This plate ties a hexacopter's arms, legs, fuel cell and payload together; a second plate lies 40 mm above. Datum: centre, x along arm 1, y aft, arms every 60° anticlockwise.

- Each arm: M4 screws at radii 155 and 248, 11.5 either side of its line, a 3 mm dowel between; M3 spacers 232 out, 43 either side (none on arm 6's clockwise side).
- Legs: M4 at x ±127.3, ±145.3; y ±159.5, ±192.5. Each leg's socket covers the head of one spacer screw.
- Module mounts: 8.2 spigots at (±62, ±88).
- Payload: M4 at (±38, 120 and 180); lead at (20, 121).
- Circuit board: M3, radius 72, at 30, 90, 150, 270, 330°. Lead grip: M3, radius 89.5, 210°.
- Aerials, 6.35 thread: (-225, 27), (-164, -82).
- Hoses drop at (±10, -117), leads beside them. Power leads pass at 150 and 210°, 132 to 157 out.

Hands must reach connectors at x 16 to 92, y -165 to -176, 13 to 47 mm below the plate. Arms pull up 540 N at 248, press 465 N at 155. Forty yearly.

Everything bolts to one flat pattern, so I rout the plate from 3 mm phenolic laminate. One sheet places every arm and leg, and the laminate insulates under the circuit board.

The outline reaches 258 mm out along the arms and is waisted between them on four sides, where little load passes. Windows take out more material there and beside the arms' lines. The latter are left out near the leg screws and aerials.

The front edge would lie near y = -240. I cut it back to -178 as far as x = 70, so that fingers reach the connectors from the front. Beyond that the edge slants out along arm 6, to -216 at x = 92, and fingers reach in under it. Under arm 6 there are no windows along the bay, as they would break through its edge. An opening of 96 by 53 mm passes the hoses and the leads beside them; the side windows at 150 and 210° pass the power leads.

Dowel holes are 3.1 mm and place the arms, so the arms' 4.5 mm screw holes only clamp. The spacers' holes are countersunk from below. All countersinks are on that face, so the sheet is routed underside up.

CAD program (CadQuery, mm):

```python
"""Bottom plate. Its front is cut back, so that a hand reaches the module's connectors."""

import math
import cadquery as cq

M3_CLEAR = 3.4
M3_SINK = 1.7
M4_CLEAR = 4.5
PANEL_HOLE = 8.2
ARMS = 6
ARM_Z = 407
PLATE_T, PLATE_GAP = 3, 40
BELLY_Z = ARM_Z - PLATE_GAP / 2 - PLATE_T
PLATE_TIP, PLATE_SHOULDER, PLATE_WAIST = (258, 36), (244, 56), (205, 78)
WINDOW = [(106, -12, 4), (140, -42, 4), (173, -30, 4), (173, 30, 4), (140, 42, 4), (106, 12, 4)]
SIDE_WINDOWS = (30, 150, 210, 330)
EYE, WEDGE, EYE_R = [(207, 11), (237, 11), (237, 26), (207, 37)], [(164, 11), (200, 11), (200, 38), (164, 18)], 2.5  # on each side of the spine under an arm
BAY = [(-88, -240, 8), (-66, -228, 8), (-56, -178, 8), (70, -178, 8), (104.5, -237.5, 3)]  # the bottom plate's front edge
CLAMP_AT = (155, 248)
CLAMP_FOOT = 11.5
SPACER_AT = (232, 43)
PAYLOAD_Y = 150
PAYLOAD_PITCH = (76, 60)
PAYLOAD_LEAD = (20, 121)
KEY_HOLE = 3.1
TRACK = 536
SKID_Z = 14
LEG_Y = 176
SPLAY = 20
LEG_TOP_X = TRACK / 2 - (BELLY_Z - SKID_Z) * math.tan(math.radians(SPLAY))
SOCKET_SCREWS = [(x, y) for x in (-6, 12) for y in (-16.5, 16.5)]
WHIPS = [(-225, 27, 168), (-164, -82, 140)]
STACK_X = 62
DAMPER_Y = 88
PDB_HOLES = [(72 * math.cos(math.radians(a)), 72 * math.sin(math.radians(a))) for a in (30, 90, 150, 270, 330)]
PDB_INLET_AT = (210, 60, 7)
GRIP_R = 89.5


def outline(corners):
    """A sketch through corners (x, y) or (x, y, radius)."""
    points = [c[:2] for c in corners]
    sketch = cq.Sketch().polygon(points + points[:1])
    for x, y, radius in (c for c in corners if len(c) > 2):
        sketch = sketch.reset().vertices(cq.selectors.NearestToPointSelector((x, y, 0))).fillet(radius)
    return sketch.reset()


def turn(angle, x, y=0):
    c, s = math.cos(math.radians(angle)), math.sin(math.radians(angle))
    return x * c - y * s, x * s + y * c


ARM_ANGLES = [360 / ARMS * k for k in range(ARMS)]
CLAMP_FEET = [turn(a, r, s * CLAMP_FOOT) for a in ARM_ANGLES for r in CLAMP_AT for s in (-1, 1)]
ROOT_KEYS = [turn(a, r) for a in ARM_ANGLES for r in CLAMP_AT]
SPACER_HOLES = [turn(a, SPACER_AT[0], s * SPACER_AT[1]) for a in ARM_ANGLES for s in (-1, 1)]
SPACERS = [at for at in SPACER_HOLES if at != turn(ARM_ANGLES[5], SPACER_AT[0], -SPACER_AT[1])]  # the one left out would fall in the bay
LEG_HOLES = [(s * (LEG_TOP_X + x), t * LEG_Y + y) for s in (1, -1) for t in (-1, 1) for x, y in SOCKET_SCREWS]
DAMPERS = [(s * STACK_X, t * DAMPER_Y) for s in (-1, 1) for t in (-1, 1)]
PAYLOAD_HOLES = [(s * PAYLOAD_PITCH[0] / 2, PAYLOAD_Y + t * PAYLOAD_PITCH[1] / 2) for s in (-1, 1) for t in (-1, 1)]


def plate_outline(bay=()):
    """Straight at front and back, waisted on the four other sides; a bay takes the front edge's place."""
    corners = []
    for a in ARM_ANGLES:
        lobe = [PLATE_TIP, PLATE_SHOULDER] + [PLATE_WAIST] * (a + 30 in SIDE_WINDOWS)
        side = [(*turn(a, x, y), 14) for x, y in lobe] + [(*turn(a + 60, x, -y), 14) for x, y in lobe[::-1]]
        corners += [(*side[0][:2], 6), *bay] if bay and a == ARM_ANGLES[4] else side
    return outline(corners)


def window(angle):
    return outline([(*turn(angle, x, y), r) for x, y, r in WINDOW])


def lobe_windows(fixings, room):
    """Four to a lobe, but none whose middle lies within room of a fixing."""
    shapes = [[turn(a, x, side * y) for x, y in shape[::side]] for a in ARM_ANGLES for side in (-1, 1) for shape in (EYE, WEDGE)]
    free = [corners for corners in shapes if all(math.dist([sum(v) / len(v) for v in zip(*corners)], at) > room for at in fixings)]
    return [outline([(x, y, EYE_R) for x, y in corners]) for corners in free]


corner, tip = [at[:2] for at in BAY[-2:]]
flank = [corner, [sum(v) / 2 for v in zip(corner, tip)]]  # the lobe stays solid along the bay

openings = lobe_windows(LEG_HOLES + [w[:2] for w in WHIPS] + flank, 28)
openings += [window(a) for a in SIDE_WINDOWS]
openings.append(outline([(-48, -153, 4), (48, -153, 4), (48, -100, 4), (-48, -100, 4)]))  # way for hoses and leads

plate = cq.Workplane("XY").placeSketch(plate_outline(BAY)).extrude(PLATE_T)
plate = plate.cut(cq.Workplane("XY").placeSketch(*openings).extrude(PLATE_T))

plate = (
    plate.faces(">Z").workplane(origin=(0, 0, 0))
    .pushPoints([(0, 0)]).hole(80)
    .pushPoints(PDB_HOLES + [turn(PDB_INLET_AT[0], GRIP_R)]).hole(M3_CLEAR)
    .pushPoints(CLAMP_FEET + LEG_HOLES + PAYLOAD_HOLES).hole(M4_CLEAR)
    .pushPoints(ROOT_KEYS).hole(KEY_HOLE)
    .pushPoints(DAMPERS).hole(PANEL_HOLE)
    .pushPoints([PAYLOAD_LEAD]).hole(12)
    .pushPoints([w[:2] for w in WHIPS]).hole(6.5)  # SMA bulkhead
)

# the spacers' screws are sunk from below, where the workplane's y points the other way
result = (
    plate.faces("<Z").workplane(origin=(0, 0, 0))
    .pushPoints([(x, -y) for x, y in SPACERS])
    .cskHole(M3_CLEAR, M3_CLEAR + 2 * M3_SINK, 90)
)
```
